This plate closes the back of a robot's hollow column and carries every connection to the outside. With x from the column's centreline and z from the foot's underside, the opening is 80 mm wide from z 38 to 280, in a flat face 104 mm wide that runs from z 18 to 296, with M4 threads at x ±46 and z 32, 205 and 286. At z 246 it takes a conduit elbow with four screws on a 56 mm square and, inside, a cable clamp with four on a 58 mm circle, round a grommet with a 43 mm lip. It also needs places for a round power socket (31 mm hole), D-sub sockets of 37 and 15 poles, three M10 air unions, a 54 × 80 mm circuit board and three earth terminals. Loads are hand-pushed plugs and the conduit's tug; we need 1,000 a year, indoors.

A flat plate with many openings and no bends suits laser cutting, with no tool to pay for. I choose S235, 102 × 270 mm, which overlaps the opening by 11 mm at each side.

The thickness is 4 mm because sockets, elbow, clamp and earth screws thread straight into the plate. An M4 thread gets up to 5.7 turns, and only the air unions need nuts in the column.

The 37-pole socket stands upright at x 29. Lying flat, its 69 mm flange would take nearly the whole opening; upright, it leaves room for the circuit board beside it. The board's standoffs press into four 4.2 mm holes. The cable hole is 44 mm, so the grommet's lip enters it.

The plate is tumbled and painted. Threads and a pad round each earth screw are masked, since the terminals need bare metal.

CAD program (build123d, mm):

```python
"""Back plate. z = 0 is its outer face; x and y are the base's x and z. Its inner face is left bare of paint round the earth studs."""

import math
from build123d import *

CLEAR = {3: 3.4, 4: 4.5, 5: 5.5, 6: 6.6, 8: 9}


def circle_of(radius, count=None, start=0, centre=(0, 0), angles=None):
    """Hole centres on a bolt circle."""
    angles = angles or [start + 360 * k / count for k in range(count)]
    return [(centre[0] + radius * math.cos(math.radians(a)), centre[1] + radius * math.sin(math.radians(a))) for a in angles]


def both_sides(*points):
    return [(x, side * y) for x, y in points for side in (1, -1)]


class Sizes:
    """The named sizes of one size of a part."""

    def __init__(self, **sizes):
        self.__dict__.update(sizes)


PLATE_W, PLATE_Z, PLATE_T = 102, (24, 294), 4
PLATE_SCREWS = [(x, z) for x in (46, -46) for z in (32, 205, 286)]
INLET_Z = 246
INLET_SCREWS = both_sides((28, 28), (-28, 28))
POWER_AT = (18, 76)
POWER_HOLE = 31
POWER_SCREWS = both_sides((14.5, 14.5), (-14.5, 14.5))
SIGNAL_AT, USER_AT = (29, 142), (8, 47)
EARTH_STUDS = [(-28, 202), (28, 202), (-10, 88)]
DSUB_37, DSUB_15 = Sizes(flange=69.4, pitch=63.5, shell=55, body=57.7, cutout=59.1, header=-16), Sizes(flange=39.2, pitch=33.3, shell=25, body=27.5, cutout=28.8, header=0)  # IEC 60807-3
DSUB_CUTOUT_W = 11.4
AIR_AT = [(-28, 50), (-28, 70), (-28, 90)]
PANEL_HOLE = 10.2
BOARD_AT = (-10, 144)
STANDOFF_D = 4.2
BOARD_SCREWS = both_sides((22.5, 35.5), (-22.5, 35.5))
SWIVEL_SCREWS = circle_of(29, 4, 45)
INLET_HOLE = 44
ON_Z = (Align.CENTER, Align.CENTER, Align.MIN)
AXIS = [(0, 0)]


def moved(points, dx=0, dy=0):
    return [(x + dx, y + dy) for x, y in points]


def post(d, z0, z1, at=AXIS, mode=Mode.ADD, plane=Plane.XY):
    with Locations(*[plane.location * Pos(x, y, min(z0, z1)) for x, y in at]):
        Cylinder(d / 2, abs(z1 - z0), align=ON_Z, mode=mode)


def hole(d, z0, z1, at=AXIS, plane=Plane.XY):
    post(d, z0, z1, at, Mode.SUBTRACT, plane)


def dsub_screws(dsub, at, upright):
    return [(at[0], at[1] + s * dsub.pitch / 2) if upright else (at[0] + s * dsub.pitch / 2, at[1]) for s in (1, -1)]


def dsub_cutout(dsub, at, upright):
    with Locations(at):
        RectangleRounded(dsub.cutout, DSUB_CUTOUT_W, 2, rotation=90 * upright, mode=Mode.SUBTRACT)


PLATE_TAPS = {3: moved(POWER_SCREWS, *POWER_AT) + dsub_screws(DSUB_37, SIGNAL_AT, True) + dsub_screws(DSUB_15, USER_AT, False), 4: moved(INLET_SCREWS + SWIVEL_SCREWS, 0, INLET_Z) + EARTH_STUDS}
STANDOFFS = moved(BOARD_SCREWS, *BOARD_AT)

with BuildPart() as plate:
    with BuildSketch():
        with Locations((0, sum(PLATE_Z) / 2)):
            RectangleRounded(PLATE_W, PLATE_Z[1] - PLATE_Z[0], 3)
        dsub_cutout(DSUB_37, SIGNAL_AT, True)
        dsub_cutout(DSUB_15, USER_AT, False)
    extrude(amount=PLATE_T)
    for d, at in ((CLEAR[4], PLATE_SCREWS), (INLET_HOLE, [(0, INLET_Z)]), (POWER_HOLE, [POWER_AT]), (PANEL_HOLE, AIR_AT), (STANDOFF_D, STANDOFFS), *PLATE_TAPS.items()):
        hole(d, 0, PLATE_T, at)

result = plate.part
```
